Two of these plates, 9.6 mm apart, form the turning bracket at the foot of a sprung lamp arm. Take the datum on the turning axis, at the top of the swivel pin's 15 mm collar.

The pin's tang stands between the plates, 9.6 mm wide and 11 mm high, and is welded to both. Three cross axes pass through:

- front arm pivot, M4: 41 mm forward, 15.5 mm up, with a 9 mm nylon washer rubbing on the outer face
- rear arm pivot, M3: 5.5 mm forward, 21.8 mm up
- spring anchor, M3: 27.5 mm forward, 78 mm up

Each plate takes 20 N from its spring, half of a 50 N push at the anchor when the arm meets its stop, and half of a 9 N m tipping moment. Edges are within reach of fingers. We need 120,000 a year.

A flat piece with three holes, wanted in this number, is a stamping: 1.5 mm DC01 steel, tumbled to take off the burrs and powder coated after welding.

The outline wraps the holes. An ear of 6.5 mm radius at the front pivot gives the 9 mm washer a full face with 2 mm to spare. The flat heel sits on the pin's collar, so the collar shares the tipping moment with the weld.

From there a horn rises to the spring anchor. Its front edge is hollowed to a 14 mm radius, which leaves about 18 mm of width at the hollow. There the worse load, 25 N from the stop, acts some 36 mm further up the horn: 25 × 36 / (1.5 × 18² / 6) = 11 MPa, so the horn hardly flexes.

The holes are 4.3 mm for the M4 bolt and 3.2 mm for the M3 screws. At least 3.9 mm of metal is left round each, well over the 1.5 thicknesses that punching wants.

The model, in CadQuery:

```python
"""Base plate, seen from the side: Y is up, forward is -X, and the datum on top of the pin's collar lies at (0, 74)."""

from math import acos, atan2, cos, degrees, radians, sin
import cadquery as cq


def polar(length, angle):
    return cq.Vector(length * cos(radians(angle)), length * sin(radians(angle)))


POST_TOP = 72
PIN_COLLAR_H = 2
LOWER_LINK = polar(36, 10)
FOOT_FRONT, HORN = cq.Vector(-41, 89.5), cq.Vector(-27.5, 152)
FOOT_REAR = FOOT_FRONT + LOWER_LINK
HOLE_M3 = 3.2
HOLE_M4 = 4.3
PLATE_T = 1.5
EAR_R = 6.5


def belt(*wheels):
    """The outline of a belt laid anticlockwise round (centre, radius) wheels; a negative radius makes a hollow."""
    runs = []
    for (a, ra), (b, rb) in zip(wheels, wheels[1:] + wheels[:1]):
        a, b = cq.Vector(a), cq.Vector(b)
        way = b - a
        out = polar(1, degrees(atan2(way.y, way.x) - acos((ra - rb) / way.Length)))
        runs.append((a + out * ra, b + out * rb))
    start = runs[0][0]
    outline = cq.Workplane("XY").moveTo(start.x, start.y)
    for (_, end), (following, _) in zip(runs, runs[1:] + runs[:1]):
        outline = outline.lineTo(end.x, end.y).tangentArcPoint(following, relative=False)
    return outline.close()


HEEL = POST_TOP + PIN_COLLAR_H + 3
BASE_OUTLINE = [(FOOT_FRONT, EAR_R), ((-4, HEEL), 3), ((3.5, HEEL), 3), ((2, 91), EAR_R), ((-22, 149), 5), (HORN, 5.5), ((-35, 110.5), -14)]
BASE_HOLES = [(FOOT_FRONT, HOLE_M4), (HORN, HOLE_M3), (FOOT_REAR, HOLE_M3)]

blank = belt(*BASE_OUTLINE)
for place, d in BASE_HOLES:
    blank = blank.moveTo(place.x, place.y).circle(d / 2)

result = blank.extrude(PLATE_T)
```
